- The owner lifts a pool robot's full debris basket out by this piece, with one wet hand.
- Load: 50 N upward, anywhere along the grip.
- It mounts on the basket's flat cover, which is the datum. Two 3.5 mm screws come up through the cover, 104 mm apart, on a solid bar 19 mm wide between mesh windows.
- The cover is 2.5 mm thick, and the screws are 13 mm long.
- The robot's lid closes over it and leaves 30 mm above the cover.
- Chlorinated water, some sun while the lid is open.
- One per basket, 20,000 a year.

Fingers need a gap, and the lid leaves only 30 mm. The grip is a bar 8 mm high whose top is 27.5 mm above the cover, so 19.5 mm stays free beneath it, over about 96 mm between its two legs.

The bar is 123 x 19 mm and open below, with 2.5 mm walls. That keeps the moulding even in thickness and lets it leave a plain two-part mould. With 50 N in the middle and the ends free to tilt, the moment is 50 x 104/4 = 1,300 N mm. The lower edges then see about 18 MPa, which polypropylene carries for a short lift. A hand spreads the load and lowers this.

The legs are tubes with pilot holes. They stand directly on the cover's solid bar and take the screws from below, 25 N each for a central pull, so no screw head touches the hand.

The part in OpenSCAD (millimetres):

```openscad
// Basket handle, placed as in the robot: the top of the basket's cover, on which
// it stands, is at z = 180.5, and both screws are at y = 93.

$fn = 96;

DRAFT = 1;
LEAST_DRAFT = 0.6;
BASKET_TOP_Z = 178;
BASKET_WALL = 2.5;
CARRY_SCREWS = [[52, 93], [-52, 93]];
CARRY_Z = 208;

// A tube with the pilot hole and lead-in for a thread-forming screw.
module boss(at, root, tip, screw = 3.5) {
    pilot = round(0.8 * screw * 10) / 10 / 2 + 0.05;
    outer = screw + 0.4;
    grow = taper(root - tip);
    translate(at)
        rotate_extrude()
            polygon([
                [pilot - grow, root],
                [outer + grow, root],
                [outer, tip],
                [pilot + 0.4, tip],
                [pilot, tip + 0.6]
            ]);
}

function taper(length) = length * tan(LEAST_DRAFT);

BASKET_LID_Z = BASKET_TOP_Z + BASKET_WALL;

// A bar with rounded corners that narrows by the draft toward the top.
module carry_body(inset = 0) {
    x = CARRY_SCREWS[0][0];
    y = CARRY_SCREWS[0][1];
    height = 8;
    side = 9.5;
    corner = 9.4;
    r = corner - inset;
    hull()
        for (u = [-1, 1], v = [-1, 1])
            translate([u * (x + side - corner), y + v * (side - corner), CARRY_Z - height - inset])
                cylinder(h = height, r1 = r, r2 = r - height * tan(2 * DRAFT));
}

union() {
    difference() {
        carry_body();
        carry_body(BASKET_WALL);
    }
    for (at = CARRY_SCREWS)
        boss(at, CARRY_Z - 2, BASKET_LID_Z);
}
```
